This plunger makes 700 bar in the hand pump of a busbar cutter. A lever drives it through a pin. Heights are from the floor of the barrel's guide bore, with the plunger fully down.
- The guide bore is 13 mm in diameter and 63 mm deep, filled with oil that must not leak out at the top. A 3 mm hole in its side, centred 3 mm above the floor, lets this oil to and from the reservoir as the plunger moves. The pump bore continues 32 mm below the floor, 8 mm in diameter.
- Travel is 16.6 mm. The downstroke ends on the floor, the upstroke under a lip at 66 mm, which has an 11.5 mm hole.
- The lever's 6 mm pin is at 90.6 mm, in a fork with an 8.6 mm gap. The lever's socket sweeps round 9 mm from the pin.
- Oil pushes back with 3.5 kN. At the top of the stroke the linkage adds 0.8 kN sideways at the pin. Lifting the lever against the lip with 356 N pulls with 5.5 kN and puts 1.3 kN sideways on the pin.
- The tool makes about 160 strokes a cut.
- 600 a year.

The tip pumps and a thicker part above it guides. The tip is 7.92 mm in diameter and 31 mm long, so it stops 1 mm short of the pump bore's end. An O-ring with a backup ring seals it, because at 700 bar a bare O-ring would be forced into the gap.

The guide land is 12.97 mm in diameter and 38 mm long, and takes the linkage's side force. It runs in oil, below an O-ring that wipes the bore. That ring's groove, 10.6 mm at its root, is the weakest place in bending: 1.3 kN × 49 mm = 64 N·m, or about 545 MPa. Hence hardened 42CrMo4. Pumping at 700 bar also bends the groove at every stroke: 0.8 kN × 49 mm = 39 N·m, or about 335 MPa, which a sharp corner would multiply until cracks could start. So the groove's corners have a radius of 0.3 mm, which leaves 1.6 mm of flat root for the ring's 1.5 mm cord.

Above it the plunger steps from 12.8 to 11 mm, and this shoulder meets the lip. Pumping bends its inner corner at every stroke too: 0.8 kN × 41 mm = 33 N·m, or about 250 MPa before the effect of the corner. So this corner has a radius of 0.2 mm, which reaches 11.4 mm in diameter and still clears the lip's 11.5 mm hole. The top is flattened to 8 mm for the fork. It ends 7 mm above the pin, inside the socket's sweep. A 5.5 kN pull puts about 175 MPa on the metal beside the pin hole.

It is turned from both ends, hardened, ground and polished to slide easily in its guide. The seals move with it and rub on the barrel, so the bores need a fine finish too.

The model, in build123d:

```python
"""Plunger. The solid's Z = 0 is the end of the tip, 31 mm below the floor of the guide bore when the plunger is fully down."""

from math import asin, cos, degrees, radians, sin
from build123d import *

HEAD_Z = 210
COLLAR_FLOOR_H = 51
SHIM_T = 1
CYLINDER_Z = HEAD_Z + COLLAR_FLOOR_H + SHIM_T
CYLINDER_H = 139
MOUNT_Z = 493
MOUNT_H = 22
NUT_H = 15
NUT_LIP = 2.5
NOSE_L = 9.5
BARREL_Z = CYLINDER_Z + CYLINDER_H
MOUNT_SEAT_H = MOUNT_Z - BARREL_Z
BARREL_H = MOUNT_SEAT_H + MOUNT_H + NOSE_L
PLUNGER_D, PLUNGER_PLAY, PLUNGER_TOP, PLUNGER_FLAT_L = 11, 0.03, 7, 18
PUMP_BORE = 8
PLUNGER_TIP_L = 31
TIP_PLAY = 0.08
GUIDE_BORE = 13
GUIDE_DEPTH = 63
LEVER_ANGLE = 8.5
LEVER_MAX = 52
CRANK = 28
LINK_L = 44
LINK_T = 8
PIN_D = 6


def lean(lever):
    return degrees(asin(CRANK * (1 - cos(radians(lever))) / LINK_L))


def plunger_z(lever):
    return LINK_Z + LINK_L * cos(radians(lean(lever))) + CRANK * sin(radians(lever))


LINK_Z = MOUNT_Z + MOUNT_H / 2
PLUNGER_PIN_H = plunger_z(LEVER_ANGLE) - (BARREL_Z + BARREL_H - GUIDE_DEPTH) + PLUNGER_TIP_L
PLUNGER_STOP_H = MOUNT_Z + MOUNT_H + NUT_H - NUT_LIP - plunger_z(LEVER_MAX) + PLUNGER_PIN_H
TIP_GROOVE, WIPER_GROOVE = (5.6, 3, 3.2), (10.6, PLUNGER_STOP_H - 7.5, 2.2, 0.3)  # the guide land runs in oil below the wiper
GUIDE_LAND = (PLUNGER_TIP_L + 4, WIPER_GROOVE[1] + 1)
SHOULDER_R = 0.2  # clears the hole in the nut's lip


def outline(corners):
    """A polygon, rounded at the corners that give a radius."""
    with BuildSketch() as sketch:
        with BuildLine():
            Polyline([corner[:2] for corner in corners], close=True)
        make_face()
        for x, y, radius in (corner for corner in corners if len(corner) == 3):
            fillet(sketch.vertices().sort_by_distance((x, y, 0))[0], radius)
    face = sketch.face()
    return face if face.normal_at().Z > 0 else -face


def steps(start, *lands):
    """The (radius, z) contour of a shaft; a land is diameter, end, chamfer at its start, chamfer at its end."""
    contour = []
    for d, end, first, last in lands:
        contour += [(d / 2 - first, start), (d / 2, start + first), (d / 2, end - last), (d / 2 - last, end)]
        start = end
    return list(dict.fromkeys(contour))


def turned(contour, *grooves):
    """The solid inside a contour about Z, less its grooves; a groove is root diameter, start, width and, where it bends, corner radius."""
    with BuildPart() as part:
        with BuildSketch(Plane.XZ):
            add(outline([(0, contour[0][1]), *contour, (0, contour[-1][1])]))
            for root, start, width, *radius in grooves:
                add(outline([(root / 2, start, *radius), (2 * root, start), (2 * root, start + width), (root / 2, start + width, *radius)]),
                    mode=Mode.SUBTRACT)
        revolve(axis=Axis.Z)
    return part.part


PLUNGER = [*steps(0, (PUMP_BORE - TIP_PLAY, PLUNGER_TIP_L, 0.5, 0), (GUIDE_BORE - 1, GUIDE_LAND[0], 0.2, 0), (GUIDE_BORE - PLUNGER_PLAY, GUIDE_LAND[1], 0.2, 0),
                  (GUIDE_BORE - 0.2, PLUNGER_STOP_H, 0, 0)),
           (PLUNGER_D / 2, PLUNGER_STOP_H, SHOULDER_R),
           *steps(PLUNGER_STOP_H, (PLUNGER_D, PLUNGER_PIN_H + PLUNGER_TOP, 0, 1))[1:]]
BASE = (Align.CENTER, Align.CENTER, Align.MIN)

with BuildPart() as part:
    add(turned(PLUNGER, TIP_GROOVE, WIPER_GROOVE))
    with Locations([(0, y, PLUNGER_PIN_H + PLUNGER_TOP - PLUNGER_FLAT_L) for y in (-LINK_T, LINK_T)]):
        Box(PLUNGER_D, LINK_T, PLUNGER_FLAT_L, align=BASE, mode=Mode.SUBTRACT)
    with Locations(Plane.XZ), Locations((0, PLUNGER_PIN_H)):
        Hole(PIN_D / 2)

result = part.part
```
